The hopper's round lid is split across the middle. One half, of 1.52 mm stainless sheet, is bolted down and may carry a customer's loader; the other is hinged to it. Please design the support under the fixed half's straight edge. It must also close the 1.5 mm gap between the halves.

Datum: the hopper's axis at the lid's underside, x toward the fixed half, y along the split.
- Barrel's top ring: upper face 2.66 mm below the lid, bore radius 262 mm.
- Lid seal: on that ring, from radius 270 mm outward.
- Hinge nuts: 7.9 mm across, 2 mm deep under the lid, at x = ±15 and y = ±20, ±180 and ±220 mm.
- Loader's opening: starts at x = 65 mm.
- Below the lid, 90 mm are free inside the ring's bore.

Loaders differ in weight, so stiffness counts. The air is moist and reaches 140 °C. We need 800 a year.

The edge needs a beam that spans the barrel and bears on the top ring, not on the thin lid. I laser-cut and fold an angle from 2.66 mm stainless 304, which fills the height between lid and ring, stands the moist air and can be spot-welded to the lid.

The flange is 42 mm wide. It lies flat against the fixed half for about 28 mm, which leaves room for the welds, and runs 7 mm under the hinged half, so the gap is closed from below. The web hangs 25 mm down. Alone, the flange would have a second moment of area of 42 × 2.66³/12 = 66 mm⁴; the web raises it more than a hundredfold.

The web is 514 mm long and ends inside the ring's bore. The flange runs on as a tongue, 536 mm long, so each end rests 6 to 7 mm on the ring and stops short of the seal. Six 10 mm holes clear the fixed half's hinge nuts. The other nuts lie 3 mm beyond the flange's edge.

CAD program (CadQuery, mm):

```python
"""Lid stiffener. An angle that laps the fixed half by 28 and rests on the top ring at both ends: it carries a loader, and closes the gap between the halves."""

import cadquery as cq

G12 = 2.66
PAD_CORNER = 2
LID_BAR_X, LID_BAR_H, LID_BAR_L = (-8, 34), 25, 514  # the stiffener
LID_TONGUE_X, LID_TONGUE_L, LID_BAR_HOLE = 26, 536, 10  # its flange runs on over the top ring, and clears the hinges' nuts
LID_HINGE_Y = (-200, 0, 200)
LID_HINGE_SCREWS = (30, 40)

LID_HINGE_HOLES = [(LID_HINGE_SCREWS[0] / 2, y + j * LID_HINGE_SCREWS[1] / 2) for y in LID_HINGE_Y for j in (-1, 1)]

edge, web = LID_BAR_X

angle = (
    cq.Workplane("XZ")
    .moveTo(edge, 0)
    .lineTo(web - 2 * G12, 0)
    .tangentArcPoint((web, -2 * G12), relative=False)
    .lineTo(web, -LID_BAR_H)
    .lineTo(web - G12, -LID_BAR_H)
    .lineTo(web - G12, -2 * G12)
    .tangentArcPoint((web - 2 * G12, -G12), relative=False)
    .lineTo(edge, -G12)
    .close()
    .extrude(LID_BAR_L / 2, both=True)
)

tongue = (
    cq.Workplane("XY", origin=(edge, 0, -G12))
    .box(LID_TONGUE_X - edge, LID_TONGUE_L, G12, centered=(False, True, False))
    .edges("|Z")
    .fillet(PAD_CORNER)
)

result = (
    angle.union(tongue)
    .faces(">Z")
    .workplane(origin=(0, 0, 0))
    .pushPoints(LID_HINGE_HOLES)
    .hole(LID_BAR_HOLE)
)
```
